A steel ring core must be insulated from the copper wound round it, and its edges kept off the enamel. Two identical covers close over it from opposite ends.

- Core: bore 39 mm, outside 64.5 mm, height 39 mm, edges rounded to 0.3 mm.
- The core must be centred by its bore, and both covers must seat on its end faces even if it is 0.3 mm short.
- Wire: 0.6 mm enamelled strands, wound under tension round the closed pair, which it also holds shut.
- Room for the closed pair: bore 36 mm at least, outside 68 mm at most, height 42 mm at most.
- Flame rating V-0; -5 to 50 °C.
- 60,000 a year, two per transformer.

At 60,000 a year, one injection mould serves both ends, because the cup is a plain ring trough with no hand. Flame-retardant polypropylene insulates well, and the winding leaves it little to do but stay in place.

The wall is 0.8 mm throughout, with 0.5° of draft so that the cup leaves its core. The outer floor corners are rounded to 1.3 mm, about twice the wire's diameter, so that tension does not crack the enamel.

At the rim there is 0.4 mm of play a side. Six ribs, 0.8 mm wide, take it up at the bore: they stand at the core's 19.5 mm radius for 3 mm, then slope away into the wall over about 2 mm to lead it in.

Each cup is 20.1 mm deep. Two cups on a 39 mm core leave 0.4 mm between the rims, so the floors seat first on any core over 38.6 mm.

The part in build123d (millimetres):

```python
"""Core cup. A ring trough that keeps the wire off the core's edges, the underside of its floor on z = 0."""

from build123d import *

draft = 0.5
core_id = 39
core_od = 64.5
core_h = 39
cup_wall, cup_edge, cup_play, cup_gap = 0.8, 1.3, 0.4, 0.4  # play a side at the rim; the gap lets both floors seat on the core
cup_ribs, cup_rib_w, cup_rib_h, cup_rib_lead = 6, 0.8, 3, 3  # they centre the core by its bore
mean_r, core_build = (core_od + core_id) / 4, (core_od - core_id) / 2
cup_w, cup_h = core_build + 2 * (cup_play + cup_wall), core_h + 2 * cup_wall  # over both cups
cup_depth = (cup_h - cup_gap) / 2

with BuildPart() as cup:
    with BuildSketch(Plane.XZ) as section:
        with Locations((mean_r, cup_depth / 2)):
            Trapezoid(cup_w, cup_depth, 90 - draft, rotation=180)
        with Locations((mean_r, (cup_depth + cup_wall) / 2)):
            Trapezoid(cup_w - 2 * cup_wall, cup_depth - cup_wall, 90 - draft, rotation=180, mode=Mode.SUBTRACT)
        fillet(section.vertices().group_by(Axis.Y)[1], cup_edge - cup_wall)
        fillet(section.vertices().group_by(Axis.Y)[0], cup_edge)
    revolve(axis=Axis.Z)
    with BuildSketch(*[Plane.XZ.rotated((0, 0, (k + 0.5) * 360 / cup_ribs)) for k in range(cup_ribs)]), Locations((core_id / 2, cup_wall)):
        Polygon((0, 0), (0, cup_rib_h), (-cup_play, cup_rib_h + cup_rib_lead), (-cup_play, 0), align=None)
    extrude(amount=cup_rib_w / 2, both=True)

result = cup.part
```
